A delivery robot carries a thin mast with a lamp and a banner beside its right wall. We need the holder that fixes the mast's foot to that wall.

Datum: the mast's axis; heights are above the ground.
1. The mast is a glass-fibre tube, 8 mm outside. Its foot stands at 415 mm.
2. The wall's outer face is 9 mm from the axis. The wall is 3 mm ABS and may be drilled.
3. Wind of 15 m/s bends the mast with about 5 N m at the holder's top.
4. The lamp's lead leaves the tube's foot and enters the cabin. Its plug is just under 8 mm across and must pass.
5. Rain runs down the mast and must not collect.
6. The mast is put in last and fixed from outside.
7. 200 a year.

The wind's 5 N m sets the depth of the socket. A bore 58 mm deep turns it into opposite forces of at least 86 N at its ends. The bore is 8.3 mm, which leaves a sintered hole room for the tube.

The body is 42 mm wide and 20 mm thick, with its back on the wall. Four 4.2 mm screws come from inside, in rows 36 mm apart; a row takes about 5 / 0.036 = 139 N. Two M3 screws from outside add to them. A set screw in a brass insert, turned from outside, holds the mast.

The tube stands on a ledge, with a 5 mm drain below. A 10 mm passage at 45° leads plug and lead through the wall, and is potted afterwards. Crossing bores like these suit sintered PA12, which needs no cores; it is finished in black.

The model, in build123d:

```python
"""Mast socket. About the mast's axis, with its back on the cabin's right wall; rain that runs down the mast drains from its foot."""

from build123d import *

CABIN_W = 366
PLUG_HOLE_D = 10
MAST_AT = (-192, 132)
MAST_D = 8
MAST_Z = (415, 1280)
SOCKET_W, SOCKET_T, SOCKET_Z, SOCKET_NECK, SOCKET_SCREWS, SOCKET_CLAMP_Z, SOCKET_LEAD_Z = 42, 20, (398, 457), 473, [(y, z) for y in (-13, 13) for z in (410, 446)], 442, 412
SOCKET_FRONT_SCREWS, SOCKET_HEAD_SINK = [(-10, 422), (10, 422)], 3
PRINT_PLAY = 0.3  # in the sockets of sintered pieces
CLEAR = {2: 2.4, 3: 3.4, 4: 4.5, 5: 5.5, 6: 6.6}
UP, DOWN = (Align.CENTER, Align.CENTER, Align.MIN), (Align.CENTER, Align.CENTER, Align.MAX)
X = Vector(1, 0, 0)
Z = Vector(0, 0, 1)


def spot(at, axis=Z, across=None):
    """A place at a point, with its z along the axis and its x across."""
    axis = Vector(axis).normalized()
    across = Vector(across) if across is not None else (Z if abs(axis.X) > 0.9 else X)
    return Plane(at, x_dir=(across - axis * across.dot(axis)).normalized(), z_dir=axis).location


def drill(places, d, depth):
    with Locations(*places):
        Cylinder(d / 2, depth, align=DOWN, mode=Mode.SUBTRACT)


def insert_holes(places, depth=7):
    """For a heat-set insert M3 x 4, with room for the screw's tip."""
    drill(places, 4, 4)
    drill(places, 3.2, depth)


def boss(places, d, height, align=UP, mode=Mode.ADD):
    with Locations(*places):
        Cylinder(d / 2, height, align=align, mode=mode)


back = -CABIN_W / 2 - MAST_AT[0]
low, high = SOCKET_Z
with BuildPart() as socket:
    with BuildSketch(Plane.YZ.offset(back)) as outline:
        with Locations((0, low)):
            Rectangle(SOCKET_W, high - low, align=(Align.CENTER, Align.MIN))
        fillet(outline.vertices().group_by(Axis.Y)[0], 19)
        fillet(outline.vertices().group_by(Axis.Y)[-1], 9)
    extrude(amount=-SOCKET_T)
    chamfer(socket.faces().sort_by(Axis.X)[0].edges(), 4)
    with Locations((0, 0, high - 4)):
        Cone(back - 0.2, MAST_D / 2 + 2, SOCKET_NECK - high + 4, align=UP)
    drill([(0, 0, SOCKET_NECK)], MAST_D + PRINT_PLAY, SOCKET_NECK - MAST_Z[0])
    drill([(0, 0, MAST_Z[0])], 5, MAST_Z[0] - low)
    boss([spot((0, 0, SOCKET_LEAD_Z + back), X - Z)], PLUG_HOLE_D, 2 * back + 2, mode=Mode.SUBTRACT)  # leaves the bore at 45 degrees above the ledge; potted once the lead's plug is through
    front = [spot((back - SOCKET_T, y, z), -X) for y, z in SOCKET_FRONT_SCREWS]
    drill(front, CLEAR[3], SOCKET_T)
    drill(front, 6.2, SOCKET_HEAD_SINK)
    drill([spot((back, y, z), X) for y, z in SOCKET_SCREWS], 3.2, 14)
    insert_holes([spot((back - SOCKET_T, 0, SOCKET_CLAMP_Z), -X)], 9)

result = socket.part
```
